This part joins a focusing lens barrel to a line sensor and holds both on one axis. Datum: optical axis and front face (y = 0, rearward positive); mm.

- Barrel: M16 x 0.75, reaching y 9 as set and y 13 when screwed fully in. It must lock from the right with an M4 screw, 5 long, at y 4.
- Light spreads from a small stop at y 8.5 to a line 16.5 long at the sensor, y 51.
- Sensor holder seats at y 47: two M2.5 screws and two 2.5 mm pins, on opposite diagonals, 8.5 from the axis each way.
- Base plate 17 below the axis: M3 screws at y 6 and 35; 3 mm pins, standing 5 out, at y 13 and 28.
- A cover leaves 11.4 above the axis and 15 to the left. It is open on the right, where the housing leaves 14.
- Vibration of 50 to 120 Hz; stray light harms the image.
- 400 a year.

Barrel and sensor must share an axis and keep their distance under vibration, so one solid block carries both. It is milled from 6061 bar, 26 x 28 x 47 mm, and black anodised.

The fine thread is 14.5 mm deep, which covers the barrel's furthest position at 13 mm. Beyond it runs a 14.5 mm bore. At the rear face the light line is already 16.5 x 38.5/42.5 = 14.9 mm long and would be clipped, so the last 8 mm open to 17 mm.

On the right there is 5 mm of metal beside the thread, as long as the clamp screw, which therefore ends flush. Its hole is made before the fine thread that it crosses.

The holes in the underside are blind. The M3 ones are drilled 6.8 mm deep and leave 2.2 mm below the barrel's thread, so no chips or light enter the bore.

CAD program (CadQuery, mm):

```python
"""Camera block. The face toward the barrel's head is z = 0 and looks up; the origin is on the optical axis."""

import cadquery as cq

PITCH = {2.5: 0.45, 3: 0.5, 4: 0.7, 5: 0.8, 8: 1}
CORE = {2.5: 2.05, 3: 2.5, 4: 3.3, 5: 4.2, 8: 7}
RUN_OUT = 1.6  # pitches of drilled hole under a tap
LEAD_IN = 0.3
DOWEL_SLIP = 3.07
DOWEL_DEPTH = 6.5
PRESS_DEPTH = 5.5
HEIGHT = 60
MID = HEIGHT / 2
BED_TOP = 13
BRIDGE_DOWN = MID - BED_TOP
BLOCK_W, BLOCK_THREAD = 26, 6  # width, and depth of the M3 threads
SMALL_THREAD = 5.6
FINE_D = 16
FINE_CORE = 15.2
CLAMP_Y = 4
CAMERA_L = 47
CAMERA_H = 28
CAMERA_THREAD, CAMERA_CORE_L, CAMERA_BORE, CAMERA_MOUTH_D, CAMERA_MOUTH_L = 14.5, 16, 14.5, 17, 8
CAMERA_SCREW_Y, CAMERA_PIN_Y = (6, 35), (13, 28)  # from its front face
SENSOR_FIX = 8.5
PIN_PRESS = 2.48
SIDES = (-1, 1)

SENSOR_PLATE_SCREWS = [(s * SENSOR_FIX, s * SENSOR_FIX) for s in SIDES]
SENSOR_PLATE_PINS = [(s * SENSOR_FIX, -s * SENSOR_FIX) for s in SIDES]


def below(z=0):
    """A face that looks down, for holes that run up from it."""
    return cq.Workplane(cq.Plane(origin=(0, 0, z), xDir=(1, 0, 0), normal=(0, 0, -1)))


def plain_hole(body, face, points, d, depth):
    return body.copyWorkplane(face).pushPoints(points).hole(d, depth)


def lead_in_hole(body, face, points, d, depth):
    return body.copyWorkplane(face).pushPoints(points).cskHole(d, d + 2 * LEAD_IN, 90, depth)


def tapped_hole(body, face, points, d, depth):
    body = lead_in_hole(body, face, points, d, depth)
    return plain_hole(body, face, points, CORE[d], depth + RUN_OUT * PITCH[d])


front = cq.Workplane("XY")
back = below(-CAMERA_L)
side = cq.Workplane("YZ", origin=(BLOCK_W / 2, 0, -CLAMP_Y))
foot = cq.Workplane("XZ", origin=(0, -BRIDGE_DOWN, 0))
centre = [(0, 0)]

block = cq.Workplane("XY", origin=(0, -BRIDGE_DOWN, -CAMERA_L)).box(
    BLOCK_W, CAMERA_H, CAMERA_L, centered=(True, False, False)
)
block = lead_in_hole(block, front, centre, FINE_D, CAMERA_THREAD)
block = plain_hole(block, front, centre, FINE_CORE, CAMERA_CORE_L)
block = plain_hole(block, front, centre, CAMERA_BORE, CAMERA_L)
block = lead_in_hole(block, side, centre, 4, BLOCK_W / 2)
block = plain_hole(block, back, centre, CAMERA_MOUTH_D, CAMERA_MOUTH_L)
block = tapped_hole(block, back, SENSOR_PLATE_SCREWS, 2.5, SMALL_THREAD)
block = lead_in_hole(block, back, SENSOR_PLATE_PINS, PIN_PRESS, PRESS_DEPTH)
block = tapped_hole(block, foot, [(0, -y) for y in CAMERA_SCREW_Y], 3, BLOCK_THREAD)
block = lead_in_hole(block, foot, [(0, -y) for y in CAMERA_PIN_Y], DOWEL_SLIP, DOWEL_DEPTH)

result = block
```
